- This piece ties the feet of a cassette's two side plates together and sets their distance, within 0.1 mm.
- Datum: the cassette's centre plane and the platform on which it stands.
- Each plate has a seat, open toward the platform and toward the other plate. The seats' end walls are 280.8 mm apart, their roofs 5.5 mm above the platform, and they are 18.8 mm wide.
- An M3 thread opens in each roof, 135.4 mm from the centre plane, and ends 11.7 mm above the platform.
- Nothing may touch the platform except the plates.
- Pull along the piece: about 180 N when a full cassette is jolted.
- Water must drain past it; drying at 70 °C.
- 500 a year.

A plain tie needs no more than flat bar, so I saw it from 18 × 5 mm 6061-T6 and mill only the ends. At 280.8 mm they butt against both seat walls, and the length, not the screws, sets the distance between the plates. In width it has 0.4 mm of play on each side, so it never binds before it butts.

Against the seat roofs, 5 mm of thickness leaves the underside 0.5 mm above the platform. The screw heads must not spoil that, so each hole has a counterbore 6.5 mm wide and 1.7 mm deep, which sinks a 1.65 mm button head and leaves 3.3 mm under it. The 3.4 mm holes give the M3 screws play while the ends find their walls.

A pull of 180 N over some 68 mm² at the counterbore is under 3 MPa. Ends and counterbores are cut in one set-up, then the bar is anodised.

The part in CadQuery (millimetres):

```python
"""Middle bar, way up as in use. x = 0 is the cassette's centre plane; z = 0 is the bar's underside, 0.5 above the platform."""

import cadquery as cq

SIDES = (-1, 1)
SLOT_SPAN = 278
SLOT_DEPTH = 7.6
INNER_X = SLOT_SPAN / 2 - SLOT_DEPTH
M3_CLEAR = 3.4
MIDDLE_BAR = (-8, 18)
BAR_T = 5
SEAT_DEPTH = 9
BAR_SCREW_X = 4
BAR_BORE = 6.5
BAR_HEAD_DEPTH = 1.7
BAR_L = 2 * (INNER_X + SEAT_DEPTH)
BAR_HOLES = [(s * (INNER_X + BAR_SCREW_X), 0) for s in SIDES]
width = MIDDLE_BAR[1]

bar = (
    cq.Workplane("XY")
    .box(BAR_L, width, BAR_T, centered=(True, True, False))
    .faces("<Z")
    .workplane(origin=(0, 0, 0))
    .pushPoints(BAR_HOLES)
    .cboreHole(M3_CLEAR, BAR_BORE, BAR_HEAD_DEPTH)
)

result = bar
```
